Closing the underside of an HO coupler box, this part keeps the coupler in and is taken off by hobbyists who change couplers, with a small screwdriver; 40,000 are needed a year. The polystyrene box is 7.6 mm wide and runs from 6.4 mm ahead to 3.5 mm behind its 3.2 mm post, whose end is level with the walls and has a pilot hole for a flat head screw of 1.6 × 5 mm with a 3.0 mm head. The coupler rests on the cover and must swing freely, two ribs 4.1 mm apart run back from the rear of the box, and the truck's wheels swing in from both sides until they touch, so nothing may stand out beyond the box's width.

A flat plate on the walls and the post's end cannot pinch the coupler, however hard the screw is driven. It covers the box exactly, 7.6 × 9.9 mm, and the lower long edges are rounded by 0.25 mm on the underside, where the wheels come close.

The thickness of 1.5 mm comes from the screw. Its head needs a countersink 0.9 mm deep to lie flush, which leaves 0.6 mm of plate under it.

One screw alone would let the plate turn as it is tightened. A tab 3.8 mm wide therefore reaches 1 mm back between the two ribs, with about 0.15 mm of play on each side.

High-impact polystyrene is enough, since the plate carries only the coupler's weight and a light touch of the wheels. The screw hole lies along the pull of a two-plate mould, and the gate is at the tab.

The model, in CadQuery:

```python
"""Coupler cover."""

import cadquery as cq

PLAY = 0.2  # moulded running fits
COVER_SCREW = (1.6, 5, 3)  # d, length, head
HEAD_EDGE = 0.3  # flat heads to ISO 7046
WEB_T = 0.8
CENTRE_SILL_X = 2.5
BOX_W = 7.6
COVER_T = 1.5
BOX_FRONT = 6.4
BOX_BACK = 2.7
TAB_L = 1  # of the cover
BOX_R = 0.25  # outer corners of box and cover
BOX_L = BOX_FRONT + BOX_BACK + WEB_T


def countersink(screw):
    """The room for a flat head screw whose head is flush with z = 0."""
    d, length, head_d = screw
    head, bore = head_d / 2, (d + PLAY) / 2
    return (
        cq.Workplane("XZ")
        .polyline([(0, 0), (head, 0), (head, HEAD_EDGE), (bore, head - bore + HEAD_EDGE), (bore, length), (0, length)])
        .close()
        .revolve(360, (0, 0, 0), (0, 1, 0))
    )


# tab in the centre sill
tab = cq.Workplane("XY", origin=(0, BOX_FRONT - BOX_L - TAB_L, 0)).box(
    2 * CENTRE_SILL_X - WEB_T - 2 * PLAY, BOX_L + TAB_L, COVER_T, centered=(True, False, False)
)

cover = (
    cq.Workplane("XY", origin=(0, BOX_FRONT - BOX_L, 0))
    .box(BOX_W, BOX_L, COVER_T, centered=(True, False, False))
    .faces("<Z")
    .edges("|Y")
    .fillet(BOX_R)
    .union(tab)
    .cut(countersink(COVER_SCREW))
)

result = cover
```
